- Job: ties the overhanging edge of a sheet-steel electrical box to the side of a square aluminium column.
- Datum: the column's rear corner, where its side face meets the plane of the box's back wall. The two faces are square to each other.
- Column side: an M4 thread, 15 mm from the corner.
- Box wall: a 4.5 mm hole, 15 mm from the corner. The wall overhangs the column by 25.5 mm.
- Both holes are at the same height.
- Load: a tug on the mains lead, up to 100 N, may land on one bracket, square to the box wall.
- Indoors, in sight, with cardboard dust.
- 1,200 a year.

Two square faces with one screw each call for a plain angle. I cut it from 2 mm DC01 by laser and bend it once, which suits 1,200 a year without a press tool.

Each leg is 23 mm long, so it stays inside the box's 25.5 mm overhang. The 4.5 mm holes sit 15 mm from the corner, clear of the bend, and leave room for an M4 head.

The width is 18 mm. With 100 N at the box screw, the arm to the inside of the bend is 13 mm, so the moment is 1,300 N mm. The section modulus is 18 × 2² / 6 = 12 mm³, which gives 108 MPa. DC01 bears that without a lasting bend.

The inside radius equals the sheet's thickness, so the steel folds without cracking. The tab is tumbled to take off the sharp edges, then powder coated against rust.

The model, in FreeCAD:

```python
"""Box tab."""

import math
import FreeCAD as App
import Part
from FreeCAD import Vector

TAB_LEG = 23
TAB_W = 18
TAB_T = 2
TAB_HOLE = 15
M4_CLEARANCE = 4.5
X = Vector(1, 0, 0)
Y = Vector(0, 1, 0)


def point(x, y):
    return Vector(x, y, -TAB_W / 2)


def line(a, b):
    return Part.LineSegment(point(*a), point(*b)).toShape()


def corner(a, b, radius):
    """A rounded corner about the common centre of the bend."""
    middle = 2 * TAB_T - radius * math.sqrt(0.5)
    return Part.Arc(point(*a), point(middle, middle), point(*b)).toShape()


bend = 2 * TAB_T
outline = Part.Wire([
    corner((0, bend), (bend, 0), 2 * TAB_T),
    line((bend, 0), (TAB_LEG, 0)),
    line((TAB_LEG, 0), (TAB_LEG, TAB_T)),
    line((TAB_LEG, TAB_T), (bend, TAB_T)),
    corner((bend, TAB_T), (TAB_T, bend), TAB_T),
    line((TAB_T, bend), (TAB_T, TAB_LEG)),
    line((TAB_T, TAB_LEG), (0, TAB_LEG)),
    line((0, TAB_LEG), (0, bend)),
])
tab = Part.Face(outline).extrude(Vector(0, 0, TAB_W))

# A clearance hole through each leg
for place, way in [(Vector(-TAB_T / 2, TAB_HOLE, 0), X), (Vector(TAB_HOLE, -TAB_T / 2, 0), Y)]:
    tab = tab.cut(Part.makeCylinder(M4_CLEARANCE / 2, 2 * TAB_T, place, way))

result = tab
Part.show(result)
```
